This is the lower of two plates, 25 mm apart, that join a drone's four arms; a hard landing brings 7.3 N m to an arm's root. From the plate's centre, x to port and y aft, the arms' clamps stand at (±36.6, ±103.1) and (±17.4, ±97.6), each with three M3 threads at 12.5 mm pitch, square to an arm swept 16 degrees. M3 screws also hold posts at (±36, -10) and (±29, 70), a speed controller on a 30.5 mm square round (0, 58) that needs cooling air, shell lugs at (±41, 4) and (±41, 78), and a power module at (-38.5, -56) and (-38.5, -24); 2.9 mm tapping screws hold a sensor bracket at (34, -78) and (34, -22). The sensor, 20 × 28 mm at (37, -56), looks down; two 8 mm stand pins enter at (±37.5, 20); the shell leaves 96 mm of width; 20 a year, outdoors.

With the upper plate 27 mm away between mid-planes, 7.3 N m becomes about 270 N in the plane of each plate. A flat sheet carries that well, so 2 mm of FR4 is enough. It is drilled and routed like a bare circuit board, which needs no tooling and makes forty screw holes cheap.

The plate is 90 mm wide and about 240 mm long. Its ends follow the swept clamps, and the corners are rounded to 3 mm.

All forty screw holes are 3.4 mm, which clears the M3 screws and the bracket's two tapping screws alike. A bay 28.6 mm wide, cut in from the port edge to x = 26, gives the sensor its view and still leaves 71 mm of plate beside it. A 22 mm hole under the speed controller lets air reach the board.

The two stand holes are 9 mm, which gives the 8 mm pins 1 mm of play, so that the drone drops on and lifts off by hand.

CAD program (CadQuery, mm):

```python
"""Bottom plate."""

import cadquery as cq

DOWEL_D = 8
DOWEL_PLAY = 1
DOWEL_HOLES = [(x, 20) for x in (-37.5, 37.5)]
ROTOR_X, ROTOR_Y, SWEEP = 200, 150, 16
ROOT_CLAMPS = (-170, -190)
CLAMP_T = 6
CLAMP_HALF = 15.5
CLAMP_PITCH = 12.5
M3_CLEAR = 3.4
PLATE_T, PLATE_CORNER = 2, 3
STANDOFFS = [(side * x, y) for x, y in ((36, -10), (29, 70)) for side in (1, -1)]
PLATE_HALF = 45
WAIST_Y = (-4, 85)
COOLING_D = 22
LUGS = [(x, y) for y in (4, 78) for x in (41, -41)]
ESC_Y = 58
ESC_PITCH = 30.5
POWER_SCREWS = [(-38.5, y) for y in (-56, -24)]
LIDAR = (20, 28, 30)
LIDAR_AT = (37, -56, -12)
MOUNT_X = (25, 42)
MOUNT_PLAY = 0.3
MOUNT_SCREWS = [(34, -78), (34, -22)]
ARMS = [
    cq.Location((sx * ROTOR_X, sy * ROTOR_Y, 0), (0, 0, 1), 90 - sx * (90 - sy * SWEEP))
    for sx, sy in ((1, -1), (1, 1), (-1, 1), (-1, -1))
]
ROOT_SCREWS = [
    (arm * cq.Location((s, t, 0))).toTuple()[0][:2]
    for arm in ARMS
    for s in ROOT_CLAMPS
    for t in (-CLAMP_PITCH, 0, CLAMP_PITCH)
]
ESC_SCREWS = [(x * ESC_PITCH / 2, ESC_Y + y * ESC_PITCH / 2) for y in (-1, 1) for x in (1, -1)]


def on_arm(s, t):
    """x and y of a point that lies s along the rear left arm and t aft of it."""
    return (ARMS[1] * cq.Location((s, t, 0))).toTuple()[0][:2]


def both_sides(half):
    """A closed outline from its port half, given front to rear."""
    return [*half, *((-x, y) for x, y in reversed(half)), half[0]]


def root_edge(way):
    """The corners of a centre plate round the port root clamps, from the middle outward; way is 1 at the rear and -1 in front."""
    over, wide = CLAMP_T / 2 + 0.8, CLAMP_HALF + 1
    return [
        (x, way * y)
        for x, y in (
            on_arm(ROOT_CLAMPS[1] - over, wide + 1.5),
            on_arm(ROOT_CLAMPS[0] + over, wide),
            on_arm(ROOT_CLAMPS[0] + over, -wide),
        )
    ]


def lidar_notch(width, inner):
    """A bay in a plate's port edge for the rangefinder."""
    return (
        cq.Workplane("XY")
        .box(PLATE_HALF, width, PLATE_T, centered=(False, True, False))
        .edges("|Z")
        .fillet(1.6)
        .translate((inner, LIDAR_AT[1], 0))
    )


outline = (
    cq.Sketch()
    .polygon(
        both_sides(
            [
                *root_edge(-1),
                (PLATE_HALF, -WAIST_Y[1] + 5),
                (PLATE_HALF, WAIST_Y[1] - 2),
                *root_edge(1)[::-1],
            ]
        )
    )
    .vertices()
    .fillet(PLATE_CORNER)
)

plate = (
    cq.Workplane("XY")
    .placeSketch(outline)
    .extrude(PLATE_T)
    .cut(lidar_notch(LIDAR[1] + 2 * MOUNT_PLAY, MOUNT_X[0] + 1))
    .faces(">Z")
    .workplane(origin=(0, 0, 0))
    .pushPoints([*ROOT_SCREWS, *STANDOFFS, *ESC_SCREWS, *LUGS, *MOUNT_SCREWS, *POWER_SCREWS])
    .hole(M3_CLEAR)
    .pushPoints(DOWEL_HOLES)
    .hole(DOWEL_D + DOWEL_PLAY)
    .pushPoints([(0, ESC_Y)])
    .hole(COOLING_D)
)

result = plate
```
